A suction socket for a leg prosthesis has an air valve that the wearer unscrews for cleaning, and this piece gives that valve a lasting thread and an airtight face in the soft plastic wall. Taking the socket's outer flat, 47 mm across, as zero, the wall is at least 5 mm thick with a 32.3 mm hole, and the valve has an M26 × 1 thread from 4 mm below zero up to zero, a head 38 mm across whose underside stops 2 mm above zero, and a 26 × 1.5 mm O-ring beneath it. Nothing may reach the liner inside; sweat and water are constant, and 1,000 are needed a year.

Threads in the plastic wall would wear with regular unscrewing, so the seat is of 6061 aluminium, turned from bar and bonded in. Left bare, it would pit in sweat at its thread and on the face under the O-ring until the valve leaks, so it is anodised all over, 10 µm thick, and sealed. About a third of the film stands out from the metal, which narrows the thread by 0.013 mm across its flanks; the thread is therefore cut to pass its gauge after anodising. Adhesive holds poorly on a sealed film, so the spigot's side and the flange's underside are then roughened before the seat is bonded in, and the adhesive covers any metal that this bares.

A 32 mm spigot goes 4 mm into the wall and so ends at least 1 mm short of the liner. Around the M26 thread it leaves 3 mm of metal. Its end has a 0.5 mm bevel to enter the hole.

The flange is 46 mm across and 2 mm thick, and lies on the flat with 0.5 mm to spare all round. It gives the adhesive a wide face and brings its top level with the valve head's stop. In that top a recess, 30 mm across and 1.2 mm deep, holds the O-ring. When the head lands on the flange, the 1.5 mm cord is squeezed to 1.2 mm, a fifth, however hard the wearer turns it. The outer edge is bevelled by 0.8 mm.

CAD program (FreeCAD, mm):

```python
"""Valve seat.

Anodised all over, 0.01 thick, and sealed; the thread is gauged after that. Then the spigot's side and the flange's underside are roughened for the adhesive."""

import FreeCAD as App
import Part
from FreeCAD import Vector

AIR_FLANGE_D = 46
AIR_SPIGOT_D = 32
AIR_THREAD = 26
AIR_INSIDE = -4


def half_section(*points):
    """A turned outline (radius, z), to be revolved about Z."""
    corners = [Vector(r, 0, z) for r, z in points]
    return Part.Face(Part.makePolygon(corners + corners[:1]))


flange, spigot, bore = AIR_FLANGE_D / 2, AIR_SPIGOT_D / 2, AIR_THREAD / 2
seat = half_section(
    (bore, AIR_INSIDE),
    (spigot - 0.5, AIR_INSIDE),
    (spigot, AIR_INSIDE + 0.5),
    (spigot, 0),
    (flange, 0),
    (flange, 1.2),
    (flange - 0.8, 2),
    (bore + 2, 2),
    (bore + 2, 0.8),
    (bore, 0.8),
).revolve(Vector(0, 0, 0), Vector(0, 0, 1), 360)

result = seat
Part.show(result)
```
